The back post of a leg press takes the push on the back pad down into the frame. All joints are welded. Measure from the post's axis at its foot, which stands on a level deck.

- Pad sleeve: 50.8 mm square, passing through the post. Its axis goes through a point 76 mm to the rear and 539 up, and falls 13° to the rear. The pad in front of it reclines by 23°.
- Seat beam: flat oval, 80 wide and 40 high, parallel to the sleeve. It reaches the post's axis from the front, 25 mm forward and 181 up.
- Pulley mount: clamps square to the post with two cross bolts in 17.2 mm spacer tubes, 63 and 118 mm up. Its pulley must lie in the plane of a cable that climbs 8° to the rear.

The load is 2,600 N along the sleeve. Indoor use; 1,500 a year.

The cable and the pad want different angles, so the post is a bent tube. The lower leg leans 8° forward, square to the cable. The upper leg leans 23° back, parallel to the pad. One bend of 31° joins them.

The beam joint is 372 mm below the sleeve's axis. Above the beam the moment is 2,600 × 352 mm = 0.92 kN m. A 76.2 × 3 tube has 12,150 mm³, so it sees 75 MPa and S235 is enough.

The bend radius is 150 mm, about two diameters, for a mandrel bender. The lower leg stays straight for 232 mm, which keeps the beam's joint and the spacer holes clear of the bend. Those holes go through the sides, where bending stress is least.

After bending, the foot is mitred and a 51.1 mm square window is milled from both sides, 0.3 over the sleeve. The tube ends 72 mm past the sleeve's axis, which leaves a full ring for a cap. It is powder coated with the frame.

CAD program (FreeCAD, mm):

```python
"""Back post. X runs to the rear along the sleeve's axis, 13° below level; Y points up, square to it."""

from math import cos, radians, sin, tan
import FreeCAD as App
import Part
from FreeCAD import Vector


def polar(length, angle):
    return Vector(length * cos(radians(angle)), length * sin(radians(angle)), 0)


HEAVY_WALL = 3
BEND_R = 150
FIT_UP = 0.3
POST_D = 76.2
RECLINE = 13
BACK_LEAN, BACK_TILT, BACK_LOWER, BACK_UPPER = 8, 23, 232, 322
BACK_MITRE = POST_D / 2 * tan(radians(BACK_LEAN)) + 1
SLEEVE_DROP = 72
SPACER_D = 17.2
SPACER_HOLE = SPACER_D + FIT_UP
MOUNT_BOLTS = (63, 118)
SLEEVE_W = 50.8
SLEEVE_R = 5
WINDOW = SLEEVE_W + FIT_UP

# The origin is where the sleeve's axis crosses the post's; the post lies in the XY plane.
BACK_HEADING = 90 + BACK_LEAN + RECLINE
TOP_HEADING = 90 - BACK_TILT + RECLINE
BEND = polar(
    2 * BEND_R * sin(radians(BACK_LEAN + BACK_TILT) / 2),
    (BACK_HEADING + TOP_HEADING) / 2,
)
BACK_POST_FOOT = polar(SLEEVE_DROP - BACK_UPPER, TOP_HEADING) - BEND - polar(BACK_LOWER, BACK_HEADING)
BACK_START = BACK_POST_FOOT - polar(BACK_MITRE, BACK_HEADING)

# Bent tube
bend_start = BACK_POST_FOOT + polar(BACK_LOWER, BACK_HEADING)
bend_end = bend_start + BEND
bend_centre = bend_start + polar(BEND_R, BACK_HEADING - 90)
bend_mid = bend_centre + polar(BEND_R, (BACK_HEADING + TOP_HEADING) / 2 + 90)
path = Part.Wire([
    Part.LineSegment(BACK_START, bend_start).toShape(),
    Part.Arc(bend_start, bend_mid, bend_end).toShape(),
    Part.LineSegment(bend_end, bend_end + polar(BACK_UPPER, TOP_HEADING)).toShape(),
])
outer, inner = [
    path.makePipeShell([Part.Wire(Part.makeCircle(r, BACK_START, polar(1, BACK_HEADING)))], True, False)
    for r in (POST_D / 2, POST_D / 2 - HEAVY_WALL)
]
post = outer.cut(inner)

# Mitred foot
below_foot = (
    Part.makeBox(2 * POST_D, POST_D, 2 * POST_D, Vector(-POST_D, -POST_D, -POST_D))
    .rotated(Vector(0, 0, 0), Vector(0, 0, 1), RECLINE)
    .translated(BACK_POST_FOOT)
)

# Sleeve window
window = Part.makeBox(2 * POST_D, WINDOW, WINDOW, Vector(-POST_D, -WINDOW / 2, -WINDOW / 2))
window = window.makeFillet(
    SLEEVE_R,
    [e for e in window.Edges if abs(e.tangentAt(e.FirstParameter).x) > 0.9],
)

# Spacer holes
spacer_holes = [
    Part.makeCylinder(
        SPACER_HOLE / 2,
        2 * POST_D,
        BACK_POST_FOOT + polar(h, BACK_HEADING) - Vector(0, 0, POST_D),
    )
    for h in MOUNT_BOLTS
]

result = post.cut(below_foot).cut(window)
for hole in spacer_holes:
    result = result.cut(hole)
Part.show(result)
```
